We need a fairing for the rear of a 56 mm electric motor that hangs in the middle of a fast air duct. It should close the wake behind the motor, help to carry off its heat and let its cooling air out. The motor's rear face is the datum. A spigot 53.5 mm across and 2 mm high stands on it, with an M4 thread in its centre. Four 7 mm air holes open through the face on a 21 mm radius. The next body in the duct begins 99 mm downstream and swings sideways, so stay within 80 mm, fastener included. Apart from air drag and its own weight there is no load. One a year.

Heat decides the material: 6061 aluminium conducts the motor's heat into the duct air, which a printed cone would not. It is a round part, so it is turned, outside first and then hollowed in soft jaws bored to fit.

From a 5 mm straight rim it narrows from 56 to 26 mm, and it is 54 mm long in all. The mean slope is about 17° a side, with a slight bulge. A full point would add length and leave no place for a screw head.

The wall is 1.2 mm at the rim, whose 53.6 mm bore centres on the motor's spigot. The floor is 5 mm thick because one long M4 screw clamps the cone through it. Six 5 mm holes round that screw let out the cooling air. The surface is anodised.

The model, in build123d:

```python
"""Tail cone. Closes the wake of the motor, sheds its heat and lets its cooling air out. Origin: the face of its rim."""

import math
from build123d import *

CLEAR = {2.5: 2.9, 3: 3.4, 4: 4.5, 5: 5.5, 6: 6.6}  # ISO 273 medium
EDGE = 0.3  # the hollow's end radius and its bulge are this much less than the outside's
FLANGE_ANGLES = tuple(range(30, 360, 60))
MOTOR_D = 56
CONE_L, CONE_TIP, CONE_RIM, CONE_BULGE, CONE_WALL, CONE_FLOOR = 54, 26, 5, 1.5, 1.2, 5
CONE_SEAT, CONE_VENT, CONE_VENT_R = MOTOR_D - 2 * CONE_WALL, 5, 8
DOWN = (Align.CENTER, Align.CENTER, Align.MAX)
CUT = Mode.SUBTRACT


def sin(angle):
    return math.sin(math.radians(angle))


def cos(angle):
    return math.cos(math.radians(angle))


def spot(r, angle, z=0, side=0):
    """The point at radius r on a bearing, moved sideways by side."""
    return Vector(r * cos(angle) - side * sin(angle), r * sin(angle) + side * cos(angle), z)


def bore(places, d, depth):
    with Locations(*places):
        Cylinder(d / 2, depth, align=DOWN, mode=CUT)


CONE_VENT_SPOTS = [spot(CONE_VENT_R, a) for a in FLANGE_ANGLES]

r, tip, floor = MOTOR_D / 2, CONE_TIP / 2, CONE_FLOOR - CONE_L
with BuildPart() as cone:
    with BuildSketch(Plane.XZ):
        with BuildLine():
            SagittaArc((r, -CONE_RIM), (tip, -CONE_L), CONE_BULGE)
            Polyline((tip, -CONE_L), (0, -CONE_L), (0, floor), (tip - EDGE, floor))
            SagittaArc((CONE_SEAT / 2, -CONE_RIM), (tip - EDGE, floor), CONE_BULGE - EDGE)
            Polyline((CONE_SEAT / 2, -CONE_RIM), (CONE_SEAT / 2, 0), (r, 0), (r, -CONE_RIM))
        make_face()
    revolve(axis=Axis.Z)
    bore([Pos(0, 0, floor)], CLEAR[4], CONE_FLOOR)
    bore([p + (0, 0, floor) for p in CONE_VENT_SPOTS], CONE_VENT, CONE_FLOOR)

result = cone.part
```
